A levelling brush in a paint trough hangs from the exit wall on two arms. This is the left one, seen from outside the exit wall. Datum: the clamp bolt's axis at the wall's inner face.

- The bolt is M6, with a 6 mm square neck 4 mm long under a round head 16 mm across. A knob outside the wall tightens it.
- The brush block has a level hole 5.8 mm across and 16 mm deep. Its mouth is 77 mm in from the wall, 6.25 mm left of the bolt and at the bolt's height. A 3 mm upright screw crosses the hole 10 mm from the mouth.
- With the knob slack, the brush must move at least 8 mm in height and not fall off the bolt.
- The trough's floor is 51 mm below the bolt.
- Load: 50 N down, 89 mm from the wall; now and then half as much again.
- Wet with paint, washed often.
- 1,000 a year.

A single bent rod can be arm and clamp at once. I use 6 mm wire, pressed into the 5.8 mm hole and cross-drilled 3.3 mm for the screw. From the brush it is cranked down to the floor, runs along it, and climbs the wall to a hairpin round the bolt.

The hairpin's legs are 6.5 mm apart, so the square neck slides between them and can't turn, and the bolt's head clamps both legs to the wall. The last bend closes the eye underneath, so the arm stays on the bolt. It moves 10 mm up and 2 mm down.

Going by way of the floor gives an overload stop: with the block's hole at the bolt's height the foot is 2 mm clear, and a heavy load sets it down. At 50 N the upright leg sees 50 x 86 / 21.2 = 203 MPa, so I choose 23MnB4 bolt wire, which bends cold and is strong enough. It is formed on a CNC bender and zinc plated.

CAD program (OpenSCAD, mm):

```openscad
// Left holder.

$fn = 96;

SHEET = 1.5;
WALL_Y = 225;
LOW_SCREW_Z = 43;
M5_NUT = [8, 4];
CORE_D = 41;
LONG_PILE = 15;
LONG_ROLLER_D = CORE_D + 2 * LONG_PILE;
JOURNAL_D = 8;
ON_NUT = (M5_NUT[0] + JOURNAL_D) / 2;  // the axle of the trough's paint roller lies on a square nut, this far above the nut's screw
ROLLER_Z = LOW_SCREW_Z + ON_NUT;
PILE_TOP = ROLLER_Z + LONG_ROLLER_D / 2;
ROD_D = 6;
ROD_R = 9;
RUN_Z = SHEET + ROD_D / 2;
BLOCK_W = 24;
BLOCK_H = 28;
TUFT_H = 20;
BLOCK_Y = -136;
BLOCK_Z = PILE_TOP - TUFT_H - BLOCK_H / 2;
HOLDER_DEPTH = 16;
PIN_HOLE = 3.3;
PIN_AT = 6;
HOLDER_NOSE_Y = -186;
HOLDER_HEEL_Y = -161;
BRUSH_DROP = 2;  // to the floor, which also catches the holders under an overload
HAIRPIN_R = 6.25;  // slides on the clamp bolt
HAIRPIN_Z = 56.5;
HAIRPIN_LEG = 16;
CLAMP_Z = 52.5;

side = -1;

x = side * HAIRPIN_R;
y = ROD_D / 2;
top = HAIRPIN_Z - CLAMP_Z;
low = top - HAIRPIN_LEG;
foot = RUN_Z + BRUSH_DROP;
corners = [
    [BLOCK_Y - BLOCK_W / 2 + HOLDER_DEPTH, BLOCK_Z],
    [HOLDER_NOSE_Y, BLOCK_Z],
    [HOLDER_HEEL_Y, foot],
    [y - WALL_Y, foot],
    [y - WALL_Y, HAIRPIN_Z]
];
points = [for (c = corners) [c[0] + WALL_Y, c[1] - CLAMP_Z]];
start = [x, points[0][0], points[0][1]];

function heading(p, q) = atan2(q[1] - p[1], q[0] - p[0]);

// Stations [point, heading] along an arc; a positive turn is to the left.
function bend(centre, r, from, turn) =
    let (n = ceil($fn * abs(turn) / 360))
    [for (i = [0 : n])
        let (h = from + turn * i / n)
        [centre + sign(turn) * r * [sin(h), -cos(h)], h]];

// The bend that rounds corner q between p and s.
function corner_bend(p, q, s, r) =
    let (
        from = heading(p, q),
        turn = (heading(q, s) - from + 540) % 360 - 180,
        tangent_point = q - r * tan(abs(turn) / 2) * [cos(from), sin(from)]
    )
    bend(tangent_point + sign(turn) * r * [-sin(from), cos(from)], r, from, turn);

// Rod sections, across the y-z plane and across the x-z plane.
function run_ring(s) =
    [for (i = [0 : $fn - 1])
        let (u = ROD_D / 2 * cos(360 * i / $fn), v = ROD_D / 2 * sin(360 * i / $fn))
        [x + u, s[0][0] - v * sin(s[1]), s[0][1] + v * cos(s[1])]];

function hairpin_ring(s) =
    [for (i = [0 : $fn - 1])
        let (u = ROD_D / 2 * cos(360 * i / $fn), v = ROD_D / 2 * sin(360 * i / $fn))
        [s[0][0] + u * sin(s[1]), y - v, s[0][1] - u * cos(s[1])]];

// From the brush down to the floor, and up the exit wall to a hairpin round the clamp bolt, which is the y axis.
module rod() {
    run = concat(
        [[points[0], heading(points[0], points[1])]],
        [for (i = [1 : len(points) - 2])
            each corner_bend(points[i - 1], points[i], points[i + 1], ROD_R)]
    );
    hairpin = concat(
        bend([0, top], HAIRPIN_R, 90, side * 180),
        bend([0, low], HAIRPIN_R, 90 + side * 180, side * 90)
    );
    rings = concat([for (s = run) run_ring(s)], [for (s = hairpin) hairpin_ring(s)]);
    last = len(rings) - 1;

    polyhedron(
        points = [for (ring = rings) each ring],
        faces = concat(
            [[for (j = [$fn - 1 : -1 : 0]) j]],
            [for (i = [0 : last - 1], j = [0 : $fn - 1])
                let (k = (j + 1) % $fn)
                [i * $fn + j, i * $fn + k, (i + 1) * $fn + k, (i + 1) * $fn + j]],
            [[for (j = [0 : $fn - 1]) last * $fn + j]]
        ),
        convexity = 8
    );
}

module pin_hole() {
    translate(start - [0, PIN_AT, 0])
        cylinder(d = PIN_HOLE, h = 2 * ROD_D, center = true);
}

difference() {
    rod();
    pin_hole();
}
```
